Three motor-driver chips on a circuit board give off at most 6 W together, through the board's underside. This part takes their heat to the aluminium floor below. Datum: middle chip, on the floor's surface; y along the row of chips.
- Chips at y -28, 0 and 28.
- The board's underside is 6.5 mm above the floor; the board spans y -53 to 53.
- A soft pad, 20 x 68 x 2 mm, lies between part and board and must be squeezed by 10 to 25%.
- Two board posts, 4.2 mm across, rise at y ±14.
- The floor has M3 studs at y ±62; their nuts stand higher than the board's underside.
- Free floor: x -18 to 19, y -70 to 70.
- Still air up to 55 °C. 600 a year.

Squeezed by 10 to 25%, the pad is 1.8 to 1.5 mm thick, which leaves 4.7 to 5.0 mm for this part. Flat bar 5 mm thick squeezes the pad by a quarter, which is the limit, and leaves nothing for the bar's tolerance: extruded bar can come about 0.2 mm thicker, and the pad is then 1.3 mm thick, squeezed by 35%. So this part is 4.85 ±0.1 mm thick, with one face milled on any bar that comes thicker; that squeezes the pad by 12.5 to 22.5%.

I take 25 mm wide 6063-T6 bar, which conducts well and is 5 mm wider than the pad. It is sawn to 136 mm, so the ends run out past the board and the nuts on the studs clear its edge. The extra length also spreads the heat over 3,400 mm² of floor, against 1,360 mm² under the pad.

Only four holes are drilled: 3.4 mm for the studs, and 6 mm round the two board posts, which leaves 0.9 mm all round. The posts can then pull the board down on the pad close to the chips without touching the bar.

The model, in CadQuery:

```python
"""Heat spreader."""

import cadquery as cq

WIDTH = 150
M3_CLEAR = 3.4
NEAR = 13
FAR = WIDTH - 13
BRIDGE_PITCH = 28
PAD_POST_HOLE = 6
SPREADER = (25, 136, 4.85)  # thickness ±0.1, milled from 5 mm bar: the pad takes no more than a 25% squeeze

spreader = (
    cq.Workplane("XY")
    .box(*SPREADER, centered=(True, True, False))
    .faces(">Z")
    .workplane(origin=(0, 0, 0))
    .pushPoints([(0, -(FAR - NEAR) / 2), (0, (FAR - NEAR) / 2)])
    .hole(M3_CLEAR)
    .faces(">Z")
    .workplane(origin=(0, 0, 0))
    .pushPoints([(0, -BRIDGE_PITCH / 2), (0, BRIDGE_PITCH / 2)])
    .hole(PAD_POST_HOLE)
)

result = spreader
```
